- Lower slide of a wafer stage: moves 76.2 mm either way along x and carries the whole Y axis.
- Datum: the base's top under the chuck's axis, with both axes in mid-travel; x right, y back, z up.
- Below: a hardened way, 142 mm wide, centred on y 4. On each side follow a 2 mm ball gap and a rail 10 mm wide, 184 mm long, that hangs from this part between z 0.5 and 6.5. Ball centres at z 3.25. One rail must be adjustable to preload the balls.
- On top, at z 12.5: the Y way, 118 x 184 mm, centred on (0, 6); the Y screw's housing, x -139 to -83, y -90 to 108; a hose duct, from x 78, which a strap ties to this part's front face between x 78 and 99.
- Drive: a yoke bears at y -106, x -98 to -72. The screw pulls at y -115 with 20 N, an estimated 130 N at an obstacle.
- A 48 mm barrel lies ahead of y -90, axis at x -116, z 25.
- 60 a year.

Balls run only on the hardened way and rails, so the body can be aluminium. At 60 a year it is milled from plate, with channel and outline cut in one set-up.

The channel is 166.2 mm wide for 166 mm of way, gaps and rails. The front lip locates the fixed rail. The rear rail has 0.2 mm to spare, and four M3 set screws through the rear lip push it onto the balls. They act at z 3.25, the height of the ball centres, so they do not tip it. Its M3 screws pass through 4 mm holes, which let it shift before it is clamped.

Over the channel 6 mm remain, enough thread for the M4 screws of the Y axis. The plate extends to x -139 and y 108 under the screw housing.

A 26 mm wide ear reaches forward to the yoke. Its top is lowered to z 8.5, because at its left edge the barrel comes down to 25 - √(24² - 18²) = 9.1.

CAD program (OpenSCAD, mm):

```openscad
// X carriage.

$fn = 96;
eps = 0.01;

// M3 threads and screws
PITCH = 0.5;
CLEAR = 3.4;
COUNTERBORE = 6.2;
MILL_R = 3.5;  // inside corners left by a 6 mm cutter

WAY_T = 6;  // way thickness
WAY_GAP = 2;  // gap to the rail
WAY_LIFT = 0.5;  // rail's height above the way's seat
BALL_Z = 3.25;
X_WAY_W = 142;
X_WAY_Y = 4;
Y_WAY_Y = 6;
Y_WAY_SCREWS = [for (u = [-60, 60], v = [-42, 42]) [u, v]];
RAIL_W = 10;
RAIL_HOLE = 6;
RAIL_SCREWS = [-76, -38, 0, 38, 76];
RAIL_SINK = 3.1;
RAIL_FLOAT = [4, 7];  // hole and counterbore
PRELOAD_SCREWS = [-57, -19, 19, 57];  // they push the adjustable rail onto the balls before it is clamped
LIP_W = 6;
LIP_GAP = 0.2;
PLATE_T = 6;
AXIS_H = WAY_LIFT + WAY_T + PLATE_T;
CARRIAGE_X = [-139, 99];
CARRIAGE_HALF = X_WAY_W / 2 + WAY_GAP + RAIL_W + LIP_W;
CARRIAGE_STEP = 8.5;
CARRIAGE_STEP_Y = -80;
EAR_X = [-98, -72];
EAR_FRONT = -106;
EAR_SCREW = [-85, -92];
YOKE_TOP_SCREWS = [for (x = [-91, -79]) [x, 4.5]];
Y_DRIVE_AT = [-116, -90];
HOUSING_L = 198;
Y_HOUSING_X = [-23, 33];
Y_HOUSING_SCREWS = [for (z = [-35, -105, -180]) [-18, z]];
DUCT_X = [78, 126];
DUCT_SCREWS = [[89, -50], [89, 60]];
STRAP_SCREW = [87.5, 9.5];

// Rotations that aim a hole
DOWN = [180, 0, 0];
FRONT = [90, 0, 0];
BACK = [-90, 0, 0];

left = CARRIAGE_X[0];
right = CARRIAGE_X[1];
front = X_WAY_Y - CARRIAGE_HALF;
rear = X_WAY_Y + CARRIAGE_HALF;
tail_x = Y_DRIVE_AT[0] + Y_HOUSING_X[1];
tail_y = Y_DRIVE_AT[1] + HOUSING_L;

function at_y(y, points) = [for (p = points) [p[0], y, p[1]]];
function at_z(z, points) = [for (p = points) [p[0], p[1], z]];
function shifted(points, by) = [for (p = points) p + by];
function quarter_turned(points) = [for (p = points) [-p[1], p[0]]];

// The screws of the rail on one side of the way
function rail_screws(side) =
    [for (u = RAIL_SCREWS) [u, X_WAY_Y + side * (X_WAY_W / 2 + WAY_GAP + RAIL_HOLE)]];

module block(x, y, z) {
    translate([x[0], y[0], z[0]])
        cube([x[1] - x[0], y[1] - y[0], z[1] - z[0]]);
}

module pocket(x, y, z, radius = MILL_R) {
    translate([0, 0, z[0]])
        linear_extrude(z[1] - z[0])
            offset(r = radius) offset(delta = -radius)
                translate([x[0], y[0]])
                    square([x[1] - x[0], y[1] - y[0]]);
}

// Holes that enter at the points and run that way, in [diameter, depth] steps.
module drilled(points, way, steps) {
    for (p = points)
        translate(p) rotate(way)
            for (s = steps)
                translate([0, 0, -eps])
                    cylinder(d = s[0], h = s[1] + eps);
}

// Blind M3 threads, with the tap drill's hole running on below.
module tapped(points, way, depth) {
    drilled(points, way, [[3, depth], [3 - PITCH, depth + 2 * PITCH]]);
}

// Flat seats for the rails' screws; those of the adjustable rail are oversize.
module rail_seats(top) {
    drilled(at_z(top, rail_screws(-1)), DOWN,
            [[CLEAR, PLATE_T + eps], [COUNTERBORE, RAIL_SINK]]);
    drilled(at_z(top, rail_screws(1)), DOWN,
            [[RAIL_FLOAT[0], PLATE_T + eps], [RAIL_FLOAT[1], RAIL_SINK]]);
}

module outline() {
    offset(r = -MILL_R) offset(delta = MILL_R)
        polygon([
            [left, front], [EAR_X[0], front], [EAR_X[0], EAR_FRONT],
            [EAR_X[1], EAR_FRONT], [EAR_X[1], front], [right, front],
            [right, rear], [tail_x, rear], [tail_x, tail_y], [left, tail_y]
        ]);
}

module carriage() {
    low = [CARRIAGE_STEP, AXIS_H + eps];
    housing = [for (s = Y_HOUSING_SCREWS) [Y_DRIVE_AT[0] + s[0], Y_DRIVE_AT[1] - s[1]]];

    difference() {
        translate([0, 0, WAY_LIFT])
            linear_extrude(AXIS_H - WAY_LIFT) outline();

        block([left - eps, right + eps], [front + LIP_W, rear - LIP_W + LIP_GAP],
              [WAY_LIFT - eps, WAY_LIFT + WAY_T]);
        pocket([tail_x, DUCT_X[0]], [EAR_FRONT - 10, CARRIAGE_STEP_Y], low);
        block([left - eps, tail_x + 5], [EAR_FRONT - eps, front], low);

        rail_seats(AXIS_H);
        drilled(at_z(CARRIAGE_STEP, [EAR_SCREW]), DOWN, [[3, CARRIAGE_STEP]]);
        drilled([for (x = PRELOAD_SCREWS) [x, rear, BALL_Z]], FRONT, [[3, LIP_W]]);
        tapped(at_y(EAR_FRONT, YOKE_TOP_SCREWS), BACK, 8);
        drilled(at_z(AXIS_H, concat(shifted(quarter_turned(Y_WAY_SCREWS), [0, Y_WAY_Y]),
                                    housing, DUCT_SCREWS)),
                DOWN, [[4, AXIS_H]]);
        tapped(at_y(front, [STRAP_SCREW]), BACK, 7);
    }
}

carriage();
```
